- Seals the lid of an electronics box inside an outdoor robot against damp and dust.
- Box rim: 245 x 500 mm outside, folded from 1.5 mm sheet.
- Each inside corner of the box holds a bead of sealant up to the rim, reaching 10 mm from the outer faces.
- Lid: its lip leaves 0.4 mm round the box. Its screws, in the front and rear walls, hold its flat 2 mm above the rim.
- The lid comes off for every repair and must seal again. Nothing may fall into the box.
- Air in the box is a few degrees warmer than outside.
- 20 a year.

Folded sheet is never quite flat, and the screws hold the lid from the side, so they can't pull hard on a seal. A soft material is needed: closed-cell EPDM sponge, which takes up hardly any water and springs back each time the lid comes off. At 3 mm thick it is squeezed by a third in the 2 mm gap.

The ring is 245.8 x 500.8 mm outside, so it fills the lid and is located by its lip. Inside it measures 225 x 480 mm. That makes it 10.4 mm wide, far more than the 1.5 mm rim, so that it also covers the sealant beads, where the folded walls meet and a leak is likeliest. The width gives room for glue as well, and glued to the lid it comes away with it.

A laser cuts it in one piece from sheet, with no joints to leak and no cutting die to buy.

The part in CadQuery (millimetres):

```python
"""Lid gasket."""

import cadquery as cq

FOAM_T = 3
BOX_SIZE = (245, 500, 80)
LID_PLAY = 0.4
CORNER_SEAL = 10


def prism(length, width, radius):
    """Extrudes a rectangle with rounded corners to the foam's thickness."""
    return cq.Workplane("XY").rect(length, width).extrude(FOAM_T).edges("|Z").fillet(radius)


outline = prism(*[size + 2 * LID_PLAY for size in BOX_SIZE[:2]], 2)
opening = prism(*[size - 2 * CORNER_SEAL for size in BOX_SIZE[:2]], 4)

result = outline.cut(opening)
```
